The cap of a furnace cabinet is lowered over the shell and screwed to it from the sides. Four brackets, 240 a year, make that connection. Both sheets are bent and powder-coated, so each bracket must be adjustable and must guide the cap on.

Datum: z = 0 on the shell's top flange, x = 0 on the inner face of the cap's skirt, inward negative; mm.

- Shell flange: 1.2 thick, reaching x = −16.8, with a slot 7 × 4.5 across it, centred at x = −10.3, for an M4 screw and nut.
- Cap skirt: begins at z = 2. An M4 screw comes from outside at z = 10, through an upright slot 7 × 4.5; nobody can hold a nut there.
- A frame post stands at x = −38.8.

The cap's weight rests elsewhere. Someone leaning on the cap may put 95 N sideways on one bracket.

An angle with a leaning tip answers all three needs: fixing, adjustment and guidance. It is cut by laser from 2 mm DC01 and bent twice.

The foot is 16 mm long and stays on the flange. Its 4.5 mm hole lies over the shell's slot, so the lug can be set 1.75 mm either way before it is tightened: the screw shifts 1.5 mm in the slot, and the lug 0.25 mm on the screw. The upright's outer face lies against the cap's skirt. At 10 mm up it has a 5.4 mm hole for a pressed-in M4 nut, so the cap screw needs no hand inside. That hole is drilled after bending: its edge lies only 3.3 mm from the bend, which could pull it oval, and the nut needs it round. Its height matters less, as the screw can shift 1.5 mm up or down in the skirt's slot.

Above 18 mm the last 10 mm lean inward by 25°. This gives the descending skirt about 4 mm of lead.

With a width of 24 mm, 95 N at the screw gives 95 × 10 / (24 × 2² / 6) = 59 MPa at the bend, which mild sheet carries.

The part in OpenSCAD (millimetres):

```openscad
// Cap lug. Screwed to a slot in the shell's top; its tip leans in and leads the cap on

$fn = 96;

HALF = 265;  // half the width and depth
SHELL_TOP = 855;
SKIN_T = 1.2;
BRACKET_T = 2;
CLEAR = 4.5;  // M4
CLINCH_HOLE = 5.4;  // M4
LUG_W = 24;
LUG_H = 18;
LUG_FOOT = 16;
CAP_SCREW_Z = 865;
LUG_X = HALF - SKIN_T;
LUG_LEAD = 10;
LUG_LEAN = 25;
LUG_SCREW_X = 253.5;
eps = 0.01;

function polar(radius, angle) = radius * [cos(angle), sin(angle)];

function arc(centre, radius, from, to, steps = 24) =
    [for (i = [0 : steps]) centre + polar(radius, from + (to - from) * i / steps)];

// Section of the bent sheet, t thick; r is the inside radius of its bends.
module sheet_section(t, r) {
    outer = r + t;
    foot_bend = [-outer, outer];
    lead_bend = [-outer, LUG_H - outer * tan(LUG_LEAN / 2)];
    tip = [0, LUG_H] + polar(LUG_LEAD, 90 + LUG_LEAN);

    polygon(concat(
        [[-LUG_FOOT, 0]],
        arc(foot_bend, outer, -90, 0),
        arc(lead_bend, outer, 0, LUG_LEAN),
        [tip, tip + polar(t, 180 + LUG_LEAN)],
        arc(lead_bend, r, LUG_LEAN, 0),
        arc(foot_bend, r, 0, -90),
        [[-LUG_FOOT, t]]
    ));
}

// Hole that reaches depth to both sides of the plane.
module hole(d, depth) {
    cylinder(d = d, h = 2 * (depth + eps), center = true);
}

difference() {
    rotate([90, 0, 0])
        linear_extrude(LUG_W, center = true)
            sheet_section(BRACKET_T, BRACKET_T);

    translate([0, 0, CAP_SCREW_Z - SHELL_TOP])
        rotate([90, 0, 90])
            hole(CLINCH_HOLE, BRACKET_T);

    translate([LUG_SCREW_X - LUG_X, 0, 0])
        hole(CLEAR, BRACKET_T);
}
```
